A spray head is moved by three light arms that swing up and down at up to 300°/s. This part is the beam between shoulder and elbow.

- Datum: shoulder axis, x along the arm, y along the axis.
- Shoulder tongue: 31.6 mm wide and 11.6 mm high, ends at x = 100, with M5 threads in its underside at x = 58 and 86.
- Elbow block: the same section, from x = 450 to 492, with M5 threads below at x = 456 and 469.
- Elbow pin: 8 mm, along y at x = 480, passing out on both sides. Only the block may carry it.
- Two fixed stops of 14 mm diameter at 34 mm from the shoulder axis; they meet the tongue.
- The arm passes a slot 44 mm wide.
- Torque at the shoulder: 15 N m peak.
- Low inertia matters; outdoors.
- 72 a year.

Every gram out here costs servo torque, so the beam is a thin box that slips over both blocks: 35 × 15 mm with a 1.5 mm wall, in 6061. It weighs 141 mm² × 448 mm × 2.7 g/cm³ = 0.17 kg; steel would be nearly three times that.

At 15 N m the section with a screw hole has a modulus of 611 mm³, so the stress is 25 MPa.

It starts at x = 44, since the stops reach out to 34 + 7 = 41 mm, and ends at 492, flush with the elbow block.

The M5 screws pass 5.5 mm holes in the lower wall only and pull that wall against the blocks. The pin's holes are 9 mm, so the thin walls stay 0.5 mm clear of it. Sawing and drilling in a length jig are enough.

CAD program (OpenSCAD, mm):

```openscad
// Upper arm.

$fn = 96;
eps = 0.01;

UPPER_ARM = 480;
ARM_W = 35;
ARM_H = 15;
ARM_WALL = 1.5;
ARM_START = 44;
ARM_PAST = 12;
TONGUE_SCREW_X = [58, 86];
TIP_SCREW_X = [-11, -24];
PIN_D = 8;
CLEAR = [[3, 3.4], [4, 4.5], [5, 5.5], [6, 6.6], [8, 9], [10, 11]];

ARM_TUBE = [ARM_START, UPPER_ARM + ARM_PAST];

module tube_section(width, height, wall) {
    difference() {
        square([width, height], center = true);
        square([width - 2 * wall, height - 2 * wall], center = true);
    }
}

module upper_arm_holes() {
    translate([UPPER_ARM, 0, 0])
        rotate([90, 0, 0])
            cylinder(d = lookup(PIN_D, CLEAR), h = ARM_W + 2, center = true);

    for (x = concat(TONGUE_SCREW_X, [for (tip = TIP_SCREW_X) UPPER_ARM + tip]))
        translate([x, 0, -ARM_H / 2 - eps])
            cylinder(d = lookup(5, CLEAR), h = 3);
}

difference() {
    translate([ARM_TUBE[0], 0, 0])
        rotate([90, 0, 90])
            linear_extrude(ARM_TUBE[1] - ARM_TUBE[0])
                tube_section(ARM_W, ARM_H, ARM_WALL);
    upper_arm_holes();
}
```
